A robot's hollow base is open underneath, where its cables are plugged in. It needs a cover that fitters can take off when the arm is unbolted.

- Seat: a round recess, 157 mm across and 4 mm deep, in the base's underside
- Six tapped M3 holes in its floor, evenly spaced on a 149 mm circle, 7.5 mm deep
- Seal: a 1.5 mm O-ring in a groove 1.2 mm deep, between 138.5 and 142.5 mm across, which the cover must press flat
- Screws in stock: M3 × 8 button heads, 1.65 mm high
- The pedestal closes the recess's mouth, so neither cover nor screw heads may stand out of it
- No load but the seal's; indoors, IP54
- 600 a year

A flat disc does the job, so I cut it by laser from 5052-H32 sheet, with no bends and no machining.

Thickness is settled by the recess. Sheet of 1.9 mm leaves 4 − 1.9 = 2.1 mm below it, and the 1.65 mm screw heads stay 0.45 mm clear of the pedestal. Sheet thicker than 2.35 mm would let them touch.

The disc is 156.2 mm across, 0.4 mm clear all round, so it drops in without fitting. Six 3.4 mm holes lie on the 149 mm circle. Their inner edges are 1.5 mm outside the O-ring's groove, so water that creeps past a screw is still outside the seal.

The part in build123d (millimetres):

```python
"""Floor plate."""

from collections import namedtuple
from functools import cache
from build123d import *

Thread = namedtuple("Thread", "pitch clear head key")
METRIC = {2: Thread(0.4, 2.4, 3.8, 1.5), 2.5: Thread(0.45, 2.9, 4.5, 2), 3: Thread(0.5, 3.4, 5.5, 2.5), 4: Thread(0.7, 4.5, 7, 3),
          5: Thread(0.8, 5.5, 8.5, 4), 6: Thread(1, 6.6, 10, 5), 8: Thread(1.25, 9, 13, 6)}
Screws = namedtuple("Screws", "d length count circle")
FLOOR_RECESS = 157
FLOOR_SHEET = 1.9
FLOOR_SCREWS = Screws(3, 8, 6, 149)


def floor_plate_sketch():
    with BuildSketch() as sketch:
        Circle(FLOOR_RECESS / 2 - 0.4)
        with PolarLocations(FLOOR_SCREWS.circle / 2, FLOOR_SCREWS.count, 180 / FLOOR_SCREWS.count):
            Circle(METRIC[FLOOR_SCREWS.d].clear / 2, mode=Mode.SUBTRACT)
    return sketch.sketch


@cache
def make_floor_plate():
    with BuildPart() as plate:
        extrude(floor_plate_sketch(), amount=FLOOR_SHEET)
    return plate.part


result = make_floor_plate()
```
